This part joins the nose shell of a plug-on audio transmitter to its plastic body and carries the circuit board. Sizes run down from the nose joint and out from the axis; the controls face front.

- Nose shell: 30 x 28 mm rounded outline, with a 1 mm lip set 1.6 mm in. Four M1.6 bosses, 3.8 mm wide, end 5.7 mm down, at ±9.7 across and ±7.2 deep. A button surround 16.4 mm wide hangs in front to 12.1 mm.
- Socket insert: its post stands 5.7 mm down; three 0.8 mm leads pass through.
- Latch tail: stopped 2.9 mm in front of the axis, 6.5 mm down.
- Latch spring: 4.4 mm wide, lies front to back on the centre line, 2.2 mm down; held up from below here.
- Body: 1.4 mm wall, thickened at the side screws by pads 4.6 mm wide that reach in to 12.6 mm from the axis; M1.6 screws at the back (±5, 10.5 down) and sides (2.45 forward, 16.1 down).
- Board: rear face 4 mm forward, M1.6 screws at ±8.6, 18.5 down; grounded here.
- Cell pad ends 12.6 mm down, at the back.
- Loads: 100 N axial; 50 N sideways, 73 mm down.
- 50,000 a year.

Everything meets here, so I want threads, stiffness and a ground path in one piece: a zinc die casting, tapped afterwards and nickel plated.

A 1.2 mm deck closes the nose. Its four screws share the axial 100 N at 25 N each. The sideways case is harder. The collar's rim stands 0.1 mm clear of the nose, so the joint tips on the near bosses, 5.7 mm down: 50 x 67.3 mm, taken by the two far screws 16.3 mm from those bosses' outer edge, gives about 103 N each, or 81 MPa in an M1.6 thread. The rear edge of the deck's cut-out stops the latch tail.

Below the deck, a skirt enters the body by 4 mm at the sides and back, and by 1.5 mm across the front. Two legs reach down to the board; each takes a board screw from the front and a body screw from the side. A tab at the back takes the other two body screws, and its flat end stops the cell.

The lead holes are 4.4 mm wide and have no bushes. Tumbling eases their edges, which is enough for thin signal leads.

The part in build123d (millimetres):

```python
"""Collar. z runs up, with the nose joint at z = 78.5; x and y run from the axis, and the front is toward -y."""

from functools import cache
from math import cos, pi, radians, sin, tan
from build123d import *

BODY_Z = 24.7
SEAM_Z = 78.5
HALF_W, TAPER, BELLY = 15, 0.011, 0.00026  # half width at the seam, and how it falls away below
HALF_D, DEPTH_DRAFT = 14, 1
FULL = 4.5  # exponent of the rounded-square section
WALL, FLOOR, GAP, FIT, DRAFT = 1.4, 1.2, 0.1, 0.05, 0.8
ARCH_X, ARCH_Z, ARCH_TOP = 13, 63.6, 65.1  # the collar's lower edge across the front
SIDE_SEAM = [(-11.5, ARCH_Z), (-3, 66.3), (15, 72.2)]  # and along the sides
LIP = 1.6
TONGUE = (8.2, 66.4, 5.4)  # half width at the seam, lowest point and corner radius of the nose's button surround
SCOOP_LEAN = 9
TONGUE_BACK = 7
PIVOT = (0, -4.9, 96.4)
TAIL_FRONT = 7.95
TAIL_T = 1.2
TAIL_FOOT = 72
LATCH_SWING = 9  # degrees from rest until the latch's tail meets the deck
RELEASE_Z = 76.3
SPRING_D = 4.4
SPRING_L = 8.2
SEAT_Y = TAIL_T - TAIL_FRONT + SPRING_L
POST_CHEEK = 0.7
LEAD_HOLES, LEAD_HOLE_D = [(-5.7, 1.7), (5.7, 1.7), (0, 5.5)], 4.4  # in the deck, for the leads of pins 1, 2 and 3
DECK_Z, DECK_T, SKIRT_L, SKIRT_FRONT_L, SKIRT = 71.6, 1.2, 4, 1.5, 2.8
DECK_SCREWS = [(x, y) for x in (-9.7, 9.7) for y in (-7.2, 7.2)]
SCREW_D = 1.6
TAP_DRILL = 1.25
TAP_DEPTH = 4
DRILL_DEPTH = 4.6
CLEAR_D = 1.9
BOARD_SCREW_X, BOARD_SCREW_Z, LEG_X, LEG_T, SCREW_LAND = 8.6, 60, 6.7, 3.1, 2
BACK_SCREW_X, BACK_SCREW_Z, TAB_Y, SIDE_SCREW_Z, SIDE_PAD_X, SIDE_PAD_W = 5, 68, 7.9, 62.4, 12.6, 4.6
THIN_HEAD_H = 0.5
BOARD_BACK, BOARD_T = 4, 1
BOARD_FRONT = BOARD_BACK + BOARD_T
SIDE_SCREW_Y = LEG_T / 2 - BOARD_BACK
UP = (Align.CENTER, Align.CENTER, Align.MIN)


def slope(degrees):
    return tan(radians(degrees))


def half_sizes(z, wall=0):
    drop = SEAM_Z - z
    return HALF_W - TAPER * drop - BELLY * drop**2 - wall, HALF_D - slope(DEPTH_DRAFT) * drop - wall


def skin_front(x, z, wall=0):
    a, b = half_sizes(z, wall)
    return b * (1 - abs(x / a) ** FULL) ** (1 / FULL)


def section(z, a, b, n, keystone=0, count=40):
    """A rounded square at height z: n = 2 is an ellipse."""
    turns = [2 * pi * k / count for k in range(count)]
    reach = [(abs(sin(t)) ** n + abs(cos(t)) ** n) ** (-1 / n) for t in turns]
    points = [(a * r * sin(t) * (1 + keystone * r * cos(t)), b * r * cos(t), z) for r, t in zip(reach, turns)]
    return Wire([Edge.make_spline(points, periodic=True, parameters=list(range(count + 1)))])


def lofted(rows, ruled=False):
    return Solid.make_loft([section(*row) for row in rows], ruled)


@cache
def skin(wall=0, low=BODY_Z, high=SEAM_Z - GAP):
    return lofted([(z, *half_sizes(z, wall), FULL) for z in (low + (high - low) * k / 3 for k in range(4))])


def block(x0, x1, y0, y1, z0, z1, draft=0):
    """A box from z0 to z1, up or down, that narrows toward z1 by its draft."""
    with BuildPart() as box:
        with BuildSketch(Plane.XY.offset(z0)), Locations(((x0 + x1) / 2, (y0 + y1) / 2)):
            Rectangle(abs(x1 - x0), abs(y1 - y0))
        extrude(amount=z1 - z0, taper=draft)
    return box.part


def prism(outline, back, front=30):
    """An outline, as seen from the front, drawn out along -y."""
    with BuildPart() as body:
        with BuildSketch(Plane.XZ.offset(back)):
            add(outline)
        extrude(amount=front - back, dir=(0, -1, 0))
    return body.part


def drill_point(diameter):
    return diameter / 2 / slope(59)


def drilled(diameter, depth):
    with BuildPart() as hole:
        Cylinder(diameter / 2, depth, align=UP)
        with Locations((0, 0, depth)):
            Cone(diameter / 2, 0, drill_point(diameter), align=UP)
    return hole.part


def tapped_hole():
    with BuildPart() as hole:
        Cylinder(SCREW_D / 2, TAP_DEPTH, align=UP)
        add(drilled(TAP_DRILL, DRILL_DEPTH))
    return hole.part


def u_outline(half, low, radius, top=88):
    side = lambda z: half + slope(SCOOP_LEAN) * (z - SEAM_Z)
    with BuildSketch() as u:
        Polygon((-side(low), low), (side(low), low), (side(top), top), (-side(top), top), align=None)
        fillet(u.vertices().group_by(Axis.Y)[0], radius)
    return u.sketch


def below_arch(lift=0):
    with BuildSketch() as arch:
        with BuildLine():
            ThreePointArc((-ARCH_X, ARCH_Z), (0, ARCH_TOP), (ARCH_X, ARCH_Z))
            Polyline((ARCH_X, ARCH_Z), (25, ARCH_Z - 3), (25, 5), (-25, 5), (-25, ARCH_Z - 3), (-ARCH_X, ARCH_Z))
        make_face()
    return prism(arch.sketch, 0, 25).moved(Pos(0, 0, lift))


@cache
def below_seam(lift=0, arch_lift=None):
    """All that lies under the collar's lower edge."""
    with BuildPart() as lower:
        with BuildSketch(Plane.YZ.shift_origin((0, 0, lift))):
            with BuildLine():
                ThreePointArc(*SIDE_SEAM)
                Polyline(SIDE_SEAM[-1], (30, SIDE_SEAM[-1][1]), (30, 0), (-30, 0), (-30, ARCH_Z - 6), SIDE_SEAM[0])
            make_face()
        extrude(amount=30, both=True)
        add(below_arch(arch_lift or lift))
    return lower.part


def facing(x, front, z, turn=0):
    """A place whose z points at the user and whose y points up."""
    return Location((x, -front, z), (90, 0, turn))


def lever_stop_y():
    """Where the lever's tail meets the deck."""
    return PIVOT[1] + (Vector(0, TAIL_T - TAIL_FRONT, TAIL_FOOT) - PIVOT).rotate(Axis.X, LATCH_SWING).Y


def collar_notch():
    half, low, radius = TONGUE
    return prism(u_outline(half + GAP, low - GAP, radius + GAP), TONGUE_BACK - 0.5)


def board_screws():
    return [facing(x, BOARD_FRONT, BOARD_SCREW_Z) for x in (-BOARD_SCREW_X, BOARD_SCREW_X)]


def back_screws(wall=THIN_HEAD_H + GAP):
    return [Location((x, skin_front(x, BACK_SCREW_Z, wall), BACK_SCREW_Z), (-90, 0, 0)) for x in (-BACK_SCREW_X, BACK_SCREW_X)]


def side_screws(x=half_sizes(SIDE_SCREW_Z, THIN_HEAD_H + GAP)[0]):
    return [Location((side * x, SIDE_SCREW_Y, SIDE_SCREW_Z), (0, side * 90, 0)) for side in (-1, 1)]


def side_pads(grow=0, reach=0):
    """They thicken the body's wall under the side screws, and key into notches of the collar's skirt."""
    foot = BODY_Z + FLOOR
    flare = (SIDE_SCREW_Z - foot) * slope(DRAFT) + grow
    half = SIDE_PAD_W / 2 + flare
    return [block(side * (SIDE_PAD_X - flare - reach), side * 18, SIDE_SCREW_Y - half, SIDE_SCREW_Y + half, foot, DECK_Z, DRAFT) for side in (-1, 1)]


@cache
def collar_casting():
    deck_top = DECK_Z + DECK_T
    leg_lean = (DECK_Z - SIDE_SCREW_Z) * slope(DRAFT)
    with BuildPart() as skirt:
        add(skin(WALL + FIT, 58.5, deck_top))
        add([below_seam(-SKIRT_L, -SKIRT_FRONT_L), *side_pads(GAP, 1)], mode=Mode.SUBTRACT)
    with BuildPart() as tab:  # it takes the back screws, and its flat end stops the cell
        add(block(-BACK_SCREW_X - SCREW_LAND - GAP, BACK_SCREW_X + SCREW_LAND + GAP, TAB_Y, 15, DECK_Z, BACK_SCREW_Z - SCREW_LAND, DRAFT))
        add(skin(WALL + FIT, 58.5, deck_top), mode=Mode.INTERSECT)
    with BuildPart() as collar:
        add(skin(0, 58))
        add(below_seam(), mode=Mode.SUBTRACT)
        add(skirt.part)
        add(lofted([(58, *half_sizes(DECK_Z, SKIRT - 0.25), FULL), (DECK_Z, *half_sizes(DECK_Z, SKIRT), FULL)]), mode=Mode.SUBTRACT)
        add(tab.part)
        for side in (-1, 1):  # legs for the board and the side screws
            add(block(side * LEG_X, side * (SIDE_PAD_X + leg_lean), -BOARD_BACK - leg_lean, LEG_T - BOARD_BACK + leg_lean, DECK_Z, BOARD_SCREW_Z - SCREW_LAND, DRAFT))
        add(lofted([(deck_top, *half_sizes(SEAM_Z, LIP), FULL), (SEAM_Z, *half_sizes(SEAM_Z, LIP - 2 * GAP), FULL)]), mode=Mode.SUBTRACT)
        add(block(-1.5, 1.5, -1.5, SEAT_Y - POST_CHEEK - 0.4, deck_top, RELEASE_Z - SPRING_D / 2 - 2 * GAP, 2))  # keeps the latch spring up in its seat
        add(collar_notch(), mode=Mode.SUBTRACT)
        add(block(-6.3, 6.3, -TONGUE_BACK, lever_stop_y(), DECK_Z - 1, SEAM_Z), mode=Mode.SUBTRACT)
        for places, diameter in ((DECK_SCREWS, CLEAR_D), (LEAD_HOLES, LEAD_HOLE_D)):
            with Locations(*[(x, y, DECK_Z) for x, y in places]):
                Cylinder(diameter / 2, DECK_T, align=UP, mode=Mode.SUBTRACT)
    return collar.part


with BuildPart() as collar:
    add(collar_casting())
    with Locations(*board_screws(), *back_screws()):
        Hole(SCREW_D / 2, 6)
    with Locations(*side_screws(SIDE_PAD_X + FIT)), Locations(Rot(180, 0, 0)):
        add(tapped_hole(), mode=Mode.SUBTRACT)

result = collar.part
```
